A quadrupole gas analyzer sorts ions between four 6 mm steel rods, and near each end one part must hold all four parallel round a 2.62 mm field radius, placed within 0.007 mm, and insulate 881 V peak from earth in a 1e-10 mbar vacuum baked at 200 °C. From the filter axis the rods lie at 0, 90, 180 and 270 degrees, each drawn outward by a radial M1.6 screw 7 mm above the part's lower face, whose washers, wire eye and head stack up to 2.95 mm inside an earthed tube of 30 mm bore; four 2 mm wires pass at radius 10.5 mm, midway between the rods. The part slides in that tube under 80 to 90 N of spring force; at the lower end two 2.5 mm pins, at x ±2.1, y -13.2 mm, reach 2 mm up to stop it turning; 600 a year.

Four rods must share one field radius to within microns, so a single piece carries all four seats; separate spacers would add up their errors. Alumina insulates 881 V and stands the bake. It is formed and fired, then diamond-ground.

- **Seats:** 6 mm, +0.004 / 0, in place within 0.007. The 16 mm bore leaves each seat only 0.62 mm deep, wrapping 92 degrees of the rod. Steel grows more than alumina, and a seat past half a turn could wedge a hot rod.
- **Notches:** four, 7 mm wide, with flats 22.4 mm apart. The tallest screw stack then ends at 11.2 + 2.95 = 14.15 mm radius, inside the tube's 15. One notch also takes the two pins, with 0.15 mm of play at each side.
- **Lands:** 29.9 mm across, so the ring slides in the 30 mm bore with 0.05 mm a side.
- **Holes:** 2.8 mm for the wires, 2 mm for the screws, halfway up the 14 mm ring.

The model, in FreeCAD:

```python
"""Rod ring. Four ground seats set the field radius; they are shallow, so that a hot rod can't wedge in them.
The lands centre it in the filter tube. With stock: as fired."""

from math import cos, radians, sin

import FreeCAD as App
import Part
from FreeCAD import Vector

M1_6_LOOSE = 2
ROD_D = 6
FIELD_R = 2.62
RING_D, RING_BORE, RING_FLATS, RING_H, RING_LEAD_HOLE = 29.9, 16, 22.4, 14, 2.8
RING_NOTCH = 7
RING_NOTCH_R = 1
ROD_ANGLES = (0, 90, 180, 270)
ROD_R = FIELD_R + ROD_D / 2
LEAD_R = 10.5
FOCUS_ANGLE, ANODE_ANGLE, FILAMENT_ANGLES = 45, 225, (135, 315)
LEAD_ANGLES = (FOCUS_ANGLE, ANODE_ANGLE, *FILAMENT_ANGLES)
ORIGIN, Z = Vector(0, 0, 0), Vector(0, 0, 1)


def polar(r, angle, z=0):
    return Vector(r * cos(radians(angle)), r * sin(radians(angle)), z)


stock = 0.0
bottom, height = -stock, RING_H + 2 * stock

ring = Part.makeCylinder(RING_D / 2 + stock, height, Vector(0, 0, bottom))

notch = Part.makeBox(RING_NOTCH, RING_NOTCH, height, Vector(RING_FLATS / 2, -RING_NOTCH / 2, bottom))
notch = notch.makeFillet(RING_NOTCH_R, [e for e in notch.Edges if e.BoundBox.ZLength > height / 2])
for a in ROD_ANGLES:
    ring = ring.cut(notch.rotated(ORIGIN, Z, a))

ring = ring.cut(Part.makeCylinder(RING_BORE / 2, height, Vector(0, 0, bottom)))

# The seam of each seat's cylinder faces the axis, so that the seat stays one face
seat = Part.makeCylinder(ROD_D / 2 - stock, height, Vector(-ROD_R, 0, bottom))
for a in ROD_ANGLES:
    ring = ring.cut(seat.rotated(ORIGIN, Z, a + 180))

for a in LEAD_ANGLES:
    ring = ring.cut(Part.makeCylinder(RING_LEAD_HOLE / 2, height, polar(LEAD_R, a, bottom)))

# Each radial hole goes right across the ring
for a in ROD_ANGLES[:2]:
    ring = ring.cut(Part.makeCylinder(M1_6_LOOSE / 2, RING_D, polar(-RING_D / 2, a, RING_H / 2), polar(1, a)))

result = ring
Part.show(result)
```
